Two cord rollers ride on an inflated film beam and pull away from it with 60 N together. They stand on a cloth band 22 mm wide, and this part lies between that band and the film to keep the pull from lifting the skin. The film there is a plain cylinder of 47.7 mm outside radius for 48 mm of its length, and spans 168 degrees between two welded side seams. It holds air at 25 kPa and swells slightly when filled. Two are needed a year, for indoor use beside people.

The air pushes the skin outward too, so only the film's tension at the two seams holds the rollers down. The 22 mm band alone covers 22 by 95 mm, which at 25 kPa is 52 N; with the 60 N of lift, 112 N hang on two edges of 22 mm, or 6.4 MPa in the 0.4 mm film. A strip 36 mm wide takes 0.025 × 36 × 95 = 85 N from the air, and its 145 N on two edges of 36 mm make 5.0 MPa. Soft PVC film breaks at about 15 MPa, so the narrow band would hold too, but the wider strip strains the film less and lets the skin rise less.

It has to stay unstretched to spread the load, so I use coated polyester cloth, 0.5 mm thick, and cement it to the film. It runs from seam to seam, over 164 of the 168 degrees, so the pull ends near the welded sides and not in the middle of the skin.

It is a plain rectangle about 137 mm long, cut flat by laser and laid round the beam. That needs no tool, and the 36 mm stay within the cylindrical stretch, so it lies without a wrinkle.

The part in CadQuery (millimetres):

```python
"""Guide doubler. Spreads the rollers' lift of 60 N over a greater width of the beam's film."""

import math
import cadquery as cq

FILM = 0.4
SEAM_ANGLE = 84  # a filled skin is an arc of twice this angle, and meets its twin in a slight ridge
WELD_GAP = 0.1  # between films that lap
BAND_HALF = 47
BAND = 0.5  # coated cloth
GUIDE_DOUBLER = (202, 238)


def sin(angle):
    return math.sin(math.radians(angle))


SKIN_R = BAND_HALF / sin(SEAM_ANGLE)  # under a band
BAND_ANGLE = 2 * SEAM_ANGLE - 4


def band_radius(layers):
    """Of what lies on a skin, over so many bands."""
    return SKIN_R + FILM + WELD_GAP + layers * (BAND + WELD_GAP)


def laid_arc(radius, thick, length, angle):
    """A strip of foam or cloth laid round the x axis, over the top."""
    outer = radius + thick
    y, z = sin(angle / 2), sin(90 - angle / 2)
    return (
        cq.Workplane("YZ")
        .moveTo(-radius * y, radius * z)
        .threePointArc((0, radius), (radius * y, radius * z))
        .lineTo(outer * y, outer * z)
        .threePointArc((0, outer), (-outer * y, outer * z))
        .close()
        .extrude(length)
    )


span = GUIDE_DOUBLER
layers = 0

result = laid_arc(band_radius(layers), BAND, span[1] - span[0], BAND_ANGLE)
```
